This is the round black front of a pet camera robot. Datum: the lens axis; x to the robot's left, y up, z forward, mm.

It sits in an oval seat in the housing, 50.5 × 44.1 seen from the front, centred at (0, 0.3, 11), leaning back 26° and 1.2 deep. Behind it:
- a lens with a 7 mm nose ending at z 15.4, with a foam ring, 13.2 outside, on its barrel up to z 13.4;
- a clear window, 10.6 × 0.8, to be glued in front;
- a laser, 6 across, at (0, 11.3) where z is 0; it points 6° down, and its front is at (0, 10.2), z 10.4;
- two 5 mm lamps at (±9.3, 10.7);
- a light sensor at (-11, 4.5) and a pilot lamp at (10, 4.5);
- a microphone in a 5.8 mm rubber boot at (11.5, -1), its front at z 14.6;
- two 850 nm emitters at (±9, -12), which should stay unseen.

Their light must not reach the lens inside. Paws and noses touch it. 30,000 a year.

The emitters must shine out and stay unseen, so the face is polycarbonate with a black dye that passes infrared. It is also tough enough for paws. It is moulded in a polished cavity and drawn along the lens axis, so every hole is straight.

The skin is part of a sphere of 48 mm radius, 2 mm thick, and bulges 7 mm from the leaning rim. The rim leaves 0.25 mm round it in the seat for glue.

The window lies in a recess tilted with the skin and sits about 0.4 mm under it, where it is scratched less. On the axis, its floor is about 2 mm in front of the lens. Behind it, a flat seat at z 13 squeezes the foam ring by 0.4 mm and shuts out stray light. The dyed plastic itself would carry infrared to the lens, so the bore and the window's recess, floor and wall, are printed opaque after moulding, before the window is glued in.

Lamps and laser look out through clear holes. The microphone has a pinhole, 1.1 mm at the boot and drafted to nearly 1.2 mm at the skin, and a socket slightly smaller than its boot grips it.

CAD program (OpenSCAD, mm):

```openscad
// Face.

$fn = 96;

RIB_DRAFT = 0.6;
FACE_CENTRE = [0, 0.3, 11];
FACE_TILT = 26;
FACE_HALF = [25, 21.8];
FACE_BULGE = 7;
FACE_R = 48;
FACE_WALL = 2;
FACE_SEAT = 1.2;
GATE_FLAT = 0.25;  // on the face's rim
LENS_RING = 11.6;
LENS_BORE = 8.4;
LENS_TILT = 21.5;
LASER_Y = 11.3;
LASER_RING = 7.6;
LAMP_X = 9.3;
LAMP_Y = 10.7;
LAMP_HOLE = 5.6;
SENSOR_AT = [-11, 4.5];
SENSOR_HOLE = 2.5;
PILOT_LAMP_AT = [10, 4.5];
PILOT_LAMP_HOLE = 1.5;
MIC_AT = [11.5, -1];
MIC_HOLE = 1;
BOOT_D = 5.8;
BOOT_H = 2.4;
MIC_SEAT = 14.6;
SEAL_D = 13.2;
SEAL_SEAT = 13;
LASER_D = 6;

// A round post along z, d across at its tip and drafted toward its root.
module post(d, tip, root, at = [0, 0]) {
    length = abs(root - tip);
    translate([at.x, at.y, tip])
        mirror([0, 0, root < tip ? 1 : 0])
            cylinder(h = length, d1 = d, d2 = d + 2 * length * tan(RIB_DRAFT));
}

// The leaning plane of the face's rim, in the brief's coordinates.
module face_plane(ahead = 0) {
    translate(FACE_CENTRE)
        rotate([-FACE_TILT, 0, 0])
            translate([0, 0, ahead])
                children();
}

// All that lies ahead of the XY plane.
module ahead_of_plane() {
    translate([-50, -50, 0])
        cube([100, 100, 50]);
}

// The face's outline drawn straight forward, from a plane that lies behind its rim.
module face_oval(behind) {
    intersection() {
        translate([0, FACE_CENTRE.y, -10])
            linear_extrude(80)
                scale(FACE_HALF)
                    circle(r = 1, $fn = 240);
        face_plane(-behind)
            ahead_of_plane();
    }
}

// The front cap of the face's ball, down to a little behind the rim.
module face_ball(inset = 0) {
    r = FACE_R - inset;
    low = FACE_R - FACE_BULGE - 2;
    steps = 36;
    sweep = acos(low / r);
    face_plane(FACE_BULGE - FACE_R)
        rotate_extrude($fn = 240)
            polygon(concat(
                [[0, low]],
                [for (i = [0:steps]) r * [sin(sweep * i / steps), cos(sweep * i / steps)]]
            ));
}

// The floor of the lens window's recess.
module window_plane() {
    centre_y = FACE_CENTRE.y + (FACE_BULGE - FACE_R) * sin(FACE_TILT);
    centre_z = FACE_CENTRE.z + (FACE_BULGE - FACE_R) * cos(FACE_TILT);
    translate([0, 0, centre_z + sqrt(pow(FACE_R, 2) - pow(centre_y, 2)) - 1.3])
        rotate([-LENS_TILT, 0, 0])
            children();
}

module room() {
    difference() {
        face_ball(FACE_WALL);
        post(SEAL_D, SEAL_SEAT, 25);  // the light seal's seat
        post(BOOT_D + 2.2, MIC_SEAT - BOOT_H, 25, MIC_AT);
    }
}

module recess() {
    intersection() {
        post(LENS_RING, 10, 25);
        window_plane()
            ahead_of_plane();
    }
}

module face() {
    difference() {
        intersection() {
            face_ball();
            face_oval(FACE_SEAT - 0.03);
        }
        translate([GATE_FLAT - FACE_HALF.x - 10, -25, -10])
            cube([10, 50, 50]);
        room();

        recess();
        post(LENS_BORE, 10, 25);

        post(LASER_D + 0.8, 3, 25, [0, LASER_Y]);
        post(LASER_RING, 8.6, 25, [0, LASER_Y]);

        for (side = [-1, 1])
            post(LAMP_HOLE, 3, 25, [side * LAMP_X, LAMP_Y]);

        post(SENSOR_HOLE, 10, 25, SENSOR_AT);
        post(PILOT_LAMP_HOLE, 10, 25, PILOT_LAMP_AT);
        post(MIC_HOLE, 10, 25, MIC_AT);
        post(BOOT_D - 0.2, MIC_SEAT, 10, MIC_AT);
    }
}

face();
```
